Five equal supports, 175 mm apart across the cabinet, carry the 3 mm steel floor on which two full gas cylinders of 750 N each stand, and fill the height from the room floor to the plate's underside, 97 mm above it. A full cylinder may put its 750 N on one rim anywhere on the plate, which must nowhere span more than 100 mm between lines of support. Front to back, the floor's own flanges leave 440 mm, and at each outermost support a 2 mm thick rail tab reaches 5 mm below the plate, 30 mm from the support's middle and 14 to 24 mm from the rear flange; the place is dry, and 2000 supports are needed a year.

Each support is a hat section of 2 mm DC01, laser cut and folded, standing with its closed side on the ground. The base is 94 mm wide, because the lips lie flat against the plate only from the end of their bends, 2 mm further out on each side. So the plate spans 94 + 2 × 2 = 98 mm over one support, and 175 − 98 = 77 mm to the next. With a 100 mm base it would span 104 mm over the support, 4 mm more than allowed.

The legs have plenty in hand. If 100 mm of one leg carries the whole 750 N, the stress is 750 / (100 × 2) = 3.75 MPa. A pinned strip 95 mm high and 2 mm thick buckles at about π² × 210,000 × 2² / (12 × 95²) = 77 MPa.

At the top, 22 mm lips point outward. There a spot-welding electrode can reach them from below, between the supports; inward lips would be shut in by the base. The open top also gives the rail tabs room, so one shape serves all five places. The length of 420 mm keeps the ends clear of the floor's bends. The channels are powder coated together with the floor after welding.

CAD program (CadQuery, mm):

```python
"""Floor channel."""

import cadquery as cq

MID = 2
THICK = 3
PLINTH = 85
DOOR_Z = PLINTH + 2.5
REBATE = 12.5  # the doors lap floor and partition by this
FLOOR_Z = DOOR_Z + REBATE
CHANNEL_W = 94  # the plate spans 2 * MID more, between the ends of the lips' bends
CHANNEL_LIP = 22
CHANNEL_L = 420

x, z = CHANNEL_W / 2, FLOOR_Z - THICK - MID

# Half the section of the folded sheet, bent with an inner radius of MID
channel = (
    cq.Workplane("XZ")
    .moveTo(0, 0)
    .lineTo(x - 2 * MID, 0)
    .tangentArcPoint((2 * MID, 2 * MID))
    .lineTo(x, z - MID)
    .tangentArcPoint((MID, MID))
    .lineTo(x + CHANNEL_LIP, z)
    .lineTo(x + CHANNEL_LIP, z + MID)
    .lineTo(x + MID, z + MID)
    .tangentArcPoint((-2 * MID, -2 * MID))
    .lineTo(x - MID, 2 * MID)
    .tangentArcPoint((-MID, -MID))
    .lineTo(0, MID)
    .mirrorY()
    .extrude(CHANNEL_L / 2, both=True)
)

result = channel
```
